Two of these arms reach round the wearer's waist and carry the legs of an exoskeleton. Hip width is set by sliding each arm outward by up to 50 mm. Datum: the body's middle and the hip's upright axis; heights from the arm's lower edge. Narrowest setting:

- Behind: clamped flat on a waist band's rear face, 128 mm back, by M5 screws at 70 and 102 mm from the middle, heights 12 and 38. The screws stay put while the arm slides, and should limit its travel.
- The other arm lies in the same plane, beyond the middle.
- A flat back panel lies on the arm's rear face, 136 mm back, and is clamped by the same screws.
- At the side: a bracket's outer face, 198 mm from the middle, with M5 threads 33 and 53 mm back at heights 12 and 38, and 6 mm dowels 27 and 53 mm back at height 25.
- Band and bracket are 50 mm tall.
- Load: 80 Nm, twisting the rear straight.
- 120 a year.

Fully slid out, the arm is twisted where its own slots weaken it, so that section sets the thickness. Two 6 mm slots divide the 50 mm height into strips of 9, 20 and 9 mm. At 8 mm thick, 80 Nm gives about 160 MPa of shear, equivalent to 280 MPa. At 6 mm it would be about 430, too near the 460 at which 7075-T6 yields.

The arm is cut by laser along the plate's grain and rolled through 90°. 7075 cracks in a tight bend, and band and bracket leave room for an inside radius of 67 mm, or 8.4 thicknesses. That is too tight for 8 mm plate in T6, for which handbooks ask about nine or more, at least 72 mm. So the plate is bought annealed, when it bends to about four thicknesses, and is hardened to T6 only after rolling. The quench warps the arm a little, so both straights are trued flat before it ages. The slots are milled once it is hard. They are 87 mm long, and their ends meet the outer screws at the narrowest setting and the inner ones at the widest.

Two reamed dowel holes pass the torque to the bracket, and four screws hold the faces together. The pins have only about 0.01 mm of room, so the holes are reamed together with the bracket's, and arm and bracket stay a pair. The inner end stops 10 mm short of the middle, leaving the other arm its half.

CAD program (CadQuery, mm):

```python
"""Hip arm."""

import cadquery as cq

HIP_SPAN, WIDEN = 384, 50  # between the two hips' upright axes at the narrowest setting, and how far each arm slides out
SLIP = 0.04
CLEAR = {3: 3.4, 4: 4.5, 5: 5.5, 6: 6.6}
WAIST_H = 50
TAIL_T = 12
TAIL_END = 61
TAIL_SCREWS = [(x, z) for x in (33, 53) for z in (12, 38)]
TAIL_DOWEL, TAIL_DOWELS = (6, 16), [(x, WAIST_H / 2) for x in (27, 53)]  # two dowels pass the hip's torque to the arm; the faces between are bare metal
WAIST_T = 6
WAIST_BACK = 122
ARM_T, ARM_START, ARM_END, ARM_SLOT, ARM_SCREW_X = 8, 20, 10, 6, 102  # each hip arm slides between band and back panel, and four screws clamp it
SPINE_X = 70
BAND_ROWS = (12, 38)

ARM_X, ARM_Y = (HIP_SPAN + TAIL_T + ARM_T) / 2, WAIST_BACK + WAIST_T + ARM_T / 2  # the middle of the left arm's two straights
ARM_R = ARM_Y - TAIL_END  # too tight for plate in T6: rolled annealed, then hardened
ARM_SLOT_X = (SPINE_X - WIDEN + (ARM_SLOT - 5) / 2, ARM_SCREW_X - (ARM_SLOT - 5) / 2)  # its ends stop on the M5 screws

arm = (
    cq.Workplane("XY")
    .moveTo(ARM_X + ARM_T / 2, ARM_START)
    .lineTo(ARM_X + ARM_T / 2, TAIL_END)
    .tangentArcPoint((ARM_X - ARM_R, ARM_Y + ARM_T / 2), relative=False)
    .lineTo(ARM_END, ARM_Y + ARM_T / 2)
    .lineTo(ARM_END, ARM_Y - ARM_T / 2)
    .lineTo(ARM_X - ARM_R, ARM_Y - ARM_T / 2)
    .tangentArcPoint((ARM_X - ARM_T / 2, TAIL_END), relative=False)
    .lineTo(ARM_X - ARM_T / 2, ARM_START)
    .close()
    .extrude(WAIST_H)
)

tail = cq.Workplane("YZ", origin=(ARM_X - ARM_T / 2, 0, 0))
screws = tail.pushPoints(TAIL_SCREWS).circle(CLEAR[5] / 2).extrude(ARM_T)
dowels = tail.pushPoints(TAIL_DOWELS).circle((TAIL_DOWEL[0] + SLIP / 2) / 2).extrude(ARM_T)

slots = (
    cq.Workplane("XZ", origin=(0, ARM_Y, 0))
    .pushPoints([(sum(ARM_SLOT_X) / 2, z) for z in BAND_ROWS])
    .slot2D(ARM_SLOT_X[1] - ARM_SLOT_X[0] + ARM_SLOT, ARM_SLOT)
    .extrude(ARM_T, both=True)
)

result = arm.cut(screws).cut(dowels).cut(slots)
```
